A servo motor drives a reducer through this piece, which the robot's builder fits to the motor shaft: 22 mm in diameter, 30 mm of it engaged, with a 6 mm key and an M8 thread in its end. Taking the motor-side end as zero, three 50-tooth gears of module 1.25 and 20° pressure angle, with 7 mm faces centred at 114 mm, surround it at 46.875 mm from its axis and must turn at half its speed. It has to enter through a 40 mm bore. It transmits 18 Nm rated and 45 Nm at start, at up to 4,050 r/min in grease, and 3,000 are needed a year.

Twice the gears' speed means 25 teeth, 33.75 mm over the tips, which pass through the 40 mm bore. Their 12 mm width covers the 7 mm gears with 2.5 mm to spare at one end and 1.5 mm at the chamfered end, for mounting error. Each mesh carries 384 N rated, or 384 / (7 × 1.25 × 0.34) = 129 MPa at the root and about 320 MPa at start. Carburised 16MnCr5 suits that.

The piece is 120 mm long and turned from bar. Its 38 mm hub leaves 4.9 mm of wall at the keyway's corners. Behind the 30 mm motor bore, a wider chamber lets the keyway's slotting tool run out. The 27 mm shank lies below the 28.1 mm tooth root, so the hob runs out freely.

An M8 bolt passes through a 9 mm hole from the toothed end and draws the pinion onto the shaft. Its head sits in a 9 mm deep counterbore. With only the chamber's floor to stop it, a plain shaft would be drawn 6 mm too far, and at most 3.5 mm of the gears' 7 mm faces would be left in mesh. A steel ring therefore stops the shaft at 30 mm. It is 20.9 mm outside, 9 mm in the bore and 10 mm long, stands in a 21 mm recess, 4 mm deep in the chamber's floor, and is fixed there with retaining compound before delivery. A loose 6 mm ring in the chamber could be forgotten, or drop 4 mm off the axis and block the bolt. The motor bore is ground after hardening, and the ring goes in last.

The model, in CadQuery:

```python
"""Input pinion."""

import math
import cadquery as cq

MODULE, PRESSURE_ANGLE = 1.25, 20
PINION_TEETH = 25
BACKLASH = 0.03
EDGE, LEAD = 0.5, 1  # broken edges, lead-in chamfers
PINION_L, PINION_W = 120, 12
PINION_D = MODULE * (PINION_TEETH + 2)
HUB_D, HUB_L, SHANK_D = 38, 45, 27
MOTOR_BORE, MOTOR_BORE_L = 22, 30  # H7 for a 22 mm servo shaft
KEY_W, KEY_TO = 6, 13.8  # DIN 6885 key 6 x 6
CHIP_ROOM_D, CHIP_ROOM_W = 29, 6
STOP_SEAT_D, STOP_SEAT_DEEP = 21, 4  # recess for the ring, 10 long, that stops the shaft at the bore's end; fixed in after grinding
DRAW_HOLE, DRAW_HEAD_D, DRAW_HEAD_DEEP = 9, 15, 9  # for an ISO 4762 M8 draw bolt


def polar(radius, angle):
    return radius * math.cos(math.radians(angle)), radius * math.sin(math.radians(angle))


def flank(teeth, root_d, tip_d, thinner=0.0, steps=5):
    """One involute flank from root to tip, as (radius, degrees from the middle of the tooth)."""
    pressure = math.radians(PRESSURE_ANGLE)
    base = MODULE * teeth / 2 * math.cos(pressure)
    at_base = (math.pi / 2 - thinner / MODULE) / teeth + math.tan(pressure) - pressure
    radii = [(root_d + (tip_d - root_d) * k / (steps - 1)) / 2 for k in range(steps)]
    rolls = [math.acos(min(base / r, 1)) for r in radii]
    return [(r, math.degrees(at_base - math.tan(roll) + roll)) for r, roll in zip(radii, rolls)]


def toothed(sketch, teeth, side):
    """Adds the outline of a gear with that flank to the sketch; one tooth points along x."""
    (root, root_half), (tip, tip_half) = side[0], side[-1]
    pitch = 360 / teeth
    sketch = sketch.moveTo(*polar(root, -root_half))
    for k in range(teeth):
        phase = k * pitch
        sketch = (
            sketch
            .spline([polar(r, phase - half) for r, half in side[1:]], includeCurrent=True)
            .threePointArc(polar(tip, phase), polar(tip, phase + tip_half))
            .spline([polar(r, phase + half) for r, half in side[-2::-1]], includeCurrent=True)
            .threePointArc(polar(root, phase + pitch / 2), polar(root, phase + pitch - root_half))
        )
    return sketch.close()


def root_d(teeth):
    return MODULE * (teeth - 2.5)


hub, shank, bore, room, head = HUB_D / 2, SHANK_D / 2, MOTOR_BORE / 2, CHIP_ROOM_D / 2, DRAW_HEAD_D / 2
teeth_z, floor = PINION_L - PINION_W, MOTOR_BORE_L + CHIP_ROOM_W
blank = (
    cq.Workplane("XZ")
    .polyline([
        (bore + EDGE, 0), (hub - LEAD, 0), (hub, LEAD), (hub, HUB_L), (shank, HUB_L + hub - shank), (shank, teeth_z),
        (PINION_D / 2, teeth_z), (PINION_D / 2, PINION_L - LEAD), (PINION_D / 2 - LEAD, PINION_L),
        (head, PINION_L), (head, PINION_L - DRAW_HEAD_DEEP), (DRAW_HOLE / 2, PINION_L - DRAW_HEAD_DEEP), (DRAW_HOLE / 2, floor + STOP_SEAT_DEEP),
        (STOP_SEAT_D / 2, floor + STOP_SEAT_DEEP), (STOP_SEAT_D / 2, floor),
        (room, floor), (room, MOTOR_BORE_L), (bore, MOTOR_BORE_L), (bore, EDGE),
    ])
    .close()
    .revolve(360, (0, 0, 0), (0, 1, 0))
)

# the gaps between the teeth
side = flank(PINION_TEETH, root_d(PINION_TEETH), PINION_D + EDGE, thinner=BACKLASH)
gaps = toothed(cq.Workplane("XY", origin=(0, 0, teeth_z)).circle(hub), PINION_TEETH, side).extrude(PINION_W)

keyway = cq.Workplane("XY").box(KEY_TO, KEY_W, MOTOR_BORE_L, centered=(False, True, False))

result = blank.cut(gaps).cut(keyway)
```
